Spray must not fly out over the top of a brush hood on a facade robot. A lip on the hood's top closes most of the gap to the glass.

- Datum: the fold at the back of the hood's flat top; x from the middle, y along the top toward the glass.
- The top ends at y 114 out to x ±490, then slants back to y 76 at x ±536.
- Caps at both ends begin at x ±538.
- Nine 4 mm rivets at y 86, x 0, ±150, ±243, ±398 and ±490, under a metal strip 14 mm wide.
- At the head's working pitch, 10 degrees up, the glass stands at about y 178. With the head pitched fully down, the glass comes to about y 142, and nearer as the bristles give. Touching it must leave no scratch.
- Water, detergent and sun; 20 a year.

The lip may touch the glass, so it has to be soft. EPDM stands water, detergent and sunlight. A sheet 3 mm thick carries its own overhang and still folds away. It is laser-cut flat, with no tool to pay for.

In the middle it reaches y 170, 8 mm short of the glass at the working pitch, and overhangs the hood's edge by 56 mm. That full reach holds out to x ±180. From there the edge draws back to y 162 at x ±380, y 150 at x ±490 and y 140 at the ends.

The working pitch sets this reach. There, 64 mm lie open between the hood's edge and the glass, and the lip closes 56 of them in the middle and 36 at x ±490. At the ends, where the hood is cut back to y 76, it closes 64 of 102 mm. That leaves 28 mm open at x ±490 and 38 mm at the ends, where some spray can still fly out. A lip that stayed clear of the glass with the head fully down would end at y 140 and close only 26 of the 64 mm, and spray could fly out through the other 38 mm. So with the head fully down the lip folds against the glass, by 28 mm in the middle.

The long overhang needs the thick sheet. At 1.2 g/cm³ and a modulus of about 4 N/mm², 56 mm of it sags about 5 mm under its own weight; at 1.5 mm thick it would sag about 19 mm. Hood, lip and strip together are 1 + 3 + 1 = 5 mm thick, the most that the 4 x 8 mm rivets grip.

The back edge lies at y 78, 8 mm behind the rivets, so the metal strip grips rubber on both sides of them. At each end a tapering tail runs back to y 4. The ends stop at x ±537.5, 0.5 mm short of the caps, which can be taken off without disturbing the lip.

The part in CadQuery (millimetres):

```python
"""Splash lip."""

import cadquery as cq

SIDES = (-1, 1)  # left, right
RIVET_HOLE = 4.2
HOOD_SKIRT = 114
GUTTER = 76
END_X = 538
LIP_T = 3
LIP_FROM = 78
LIP_TO = 170  # 8 short of the glass at the working pitch
LIP_TAPER = 490
STRIP_AT = 86
LIP_RIVETS = sorted({s * x for s in SIDES for x in (0, 150, 243, 398, LIP_TAPER)})

end = END_X - 0.5
half = [(end - 38, LIP_FROM), (end, 4), (end, GUTTER + 64), (LIP_TAPER, HOOD_SKIRT + 36), (380, LIP_TO - 8), (180, LIP_TO)]
lip = (  # y runs from the hood's crease toward the wall
    cq.Workplane("XY")
    .polyline(half + [(-x, y) for x, y in half[::-1]])
    .close()
    .pushPoints([(x, STRIP_AT) for x in LIP_RIVETS])
    .circle(RIVET_HOLE / 2)
    .extrude(LIP_T / 2, both=True)
)

result = lip
```
